- Covers the top of a crank in a drone's shoulder, where it shows in the nose opening, and keeps dirt off the crank's cross pin.
- Datum: the crank's pivot; x along the crank, y up, z sideways.
- Crank: flat top at y = 8, 40 wide (z ±20). M2.5 threads at x = 15, z = ±6.5. The cross pin comes out at x = 0, z = −8.
- Links move past on both sides at z = ±20.5.
- A spring post stands at x = 8, z = −15.8. Its spring, 8 across, leads up and back from it.
- It turns with the crank, from 56° below level to 60° above. A servo's flat face stands 16.5 behind the pivot.
- No load but handling; rain.
- 30 a year.

What moves around the hood shapes it. Its back is drawn in and rounded, so that it stays within about 16.3 of the pivot and passes the servo's face at 16.5 as the crank rises. It is 39.4 wide, a little less than the crank, and so clears the links.

The corner over the spring post is left open up to z = −11. The spring's edge is at −11.8, which leaves it 0.8 free.

With no load to carry, it is sintered in PA12 and painted. Over the pivot and the cross pin it is hollow, with walls of about 1.5 to 2. Ahead of that it is solid, and two M2.5 screws go down through it. Their heads are sunk to 3 mm above the crank's top, so short screws hold it.

CAD program (OpenSCAD, mm):

```openscad
// Shoulder hood. Its back is drawn in to pass the servos, and its left corner is open for the crank's spring

$fn = 96;

CLEAR = 2.9;  // hole for an M2.5 screw
HEAD_D = 5.2;
CRANK_L = 30;
POST_AT = [8, 8];
POST_D = 4;
CRANK_SPRING_Z = -15.8;
CRANK_HALF = 20;
HOOD_SCREW = [15, 6.5];
SIDES = [1, -1];
eps = 0.01;

notch = CRANK_SPRING_Z + 4.8;

function xy(p) = [p[0], p[1]];
function unit(v) = v / norm(v);

// The arc of radius r that rounds corner p, between its neighbours a and b
function arc(a, p, b, r) =
    let (
        u = unit(a - p),
        v = unit(b - p),
        half = acos(u * v) / 2,
        centre = p + unit(u + v) * r / sin(half),
        start = p + u * r / tan(half) - centre,
        from = atan2(start[1], start[0]),
        sweep = 180 - 2 * half,
        steps = ceil($fn * sweep / 360)
    )
    [for (i = [0:steps]) centre + r * [cos(from + sweep * i / steps), sin(from + sweep * i / steps)]];

// A convex, counterclockwise polygon; a point's third number rounds its corner
module outline(points) {
    n = len(points);
    polygon([
        for (i = [0:n - 1])
            let (p = points[i])
            each len(p) > 2
                ? arc(xy(points[(i + n - 1) % n]), xy(p), xy(points[(i + 1) % n]), p[2])
                : [p]
    ]);
}

// A hole along +y
module bore(at, d, depth) {
    translate(at) rotate([-90, 0, 0]) cylinder(d = d, h = depth);
}

module hood() {
    difference() {
        translate([0, 0, -(CRANK_HALF - 0.3)])
            linear_extrude(height = 2 * (CRANK_HALF - 0.3))
                outline([[-13.5, 8], [CRANK_L - 3, 8], [CRANK_L - 3, 9.5], [12, 17.5, 6], [-8, 15, 10]]);

        translate([0, 0, notch + 1.5])
            linear_extrude(height = CRANK_HALF - 3.5 - notch)
                outline([[-12, 7], [10, 7], [10, 15.6], [-7, 13.5, 8]]);

        translate([-15, 7, -CRANK_HALF])
            cube([POST_AT[0] + POST_D + 15, 13, notch + CRANK_HALF]);

        for (side = SIDES) {
            bore([HOOD_SCREW[0], 8 - eps, side * HOOD_SCREW[1]], CLEAR, 12);
            bore([HOOD_SCREW[0], 11, side * HOOD_SCREW[1]], HEAD_D, 12);
        }
    }
}

hood();
```
